Beside each suction slot of a pool-floor cleaner, a strip has to loosen the dirt and hold the suction near the slot. The whole machine is pushed by only 2 N, in both directions, so the strip must hardly brake it.

- Mounting face: flat underside of a 3.4 mm wall, 9 mm above the pool floor.
- Five holes, 3.2 across, 28 apart in a row, widened on the outside.
- The slot is 110 long, parallel to the row, centred on it and 27 away. The flat face ends 10 from the row.
- Floors have joints and bumps of about 3 mm.
- Two per machine, 100,000 a year, in chlorinated water.

With 2 N to spend, softness decides. The strip is silicone, pressed in a mould, and its lip is 0.72 mm thick at the root and 0.48 at the tip. Taken as 0.6 thick, 6.3 long and 130 wide, it needs 3 x 2 MPa x 2.3 mm⁴ x 3 / 6.3³ = about 0.17 N to push its tip 3 mm aside, or 0.3 N for two strips; a bump 3 mm high along the whole lip takes more.

The tip hangs 0.3 above a level floor, so it drags only on bumps. The section is the same on both sides, because the machine runs both ways. At 130 long, it covers the slot with 10 to spare at each end.

A base 9 wide lies flat on the wall. Five barbed studs with long tails are pulled through the holes by hand.

The model, in build123d:

```python
"""Scraper. Its lip is so thin that it folds over on an uneven floor: about 0.17 N pushes its tip 3 mm aside."""

from build123d import *

TRAY_Z = 9  # the mounting face's height over the pool floor
STUD_D, BARB_D, STUD_TAIL = 3.2, 4.6, 10  # pull-through studs
WALL = 3.4  # the wall that the studs grip
SCRAPER_L = 130
SCRAPER_STUDS = (-56, -28, 0, 28, 56)


def turned(*profile):
    """A body of revolution about z from corners (radius, z)."""
    with BuildPart() as body:
        with BuildSketch(Plane.XZ):
            Polygon(*profile, align=None)
        revolve(axis=Axis.Z)
    return body.part


def across(width, *profile):
    """A side profile of corners (x, z), drawn out evenly along y."""
    with BuildPart() as body:
        with BuildSketch(Plane.XZ):
            Polygon(*profile, align=None)
        extrude(amount=width / 2, both=True)
    return body.part


def stud(grip, tail=STUD_TAIL):
    """A stud that stands on z = 0 and grips a wall. Its tail shows on the far side before the barb enters."""
    barb = [(0, -0.5), (STUD_D / 2, -0.5), (STUD_D / 2, grip), (BARB_D / 2, grip), (BARB_D / 2, grip + 0.5), (1.1, grip + 2.6)]
    return turned(*barb, *([(0.9, grip + 2.6 + tail)] if tail else []), (0, grip + 2.6 + tail))


low = 0.3 - TRAY_Z
half = [(4.5, 0), (4.5, -1.6), (0.9, -1.8), (0.36, -2.4), (0.24, low)]
with BuildPart() as scraper:
    add(across(SCRAPER_L, *half, *[(-x, z) for x, z in half[::-1]]))
    with Locations(*[(0, y) for y in SCRAPER_STUDS]):
        add(stud(WALL))

result = scraper.part
```
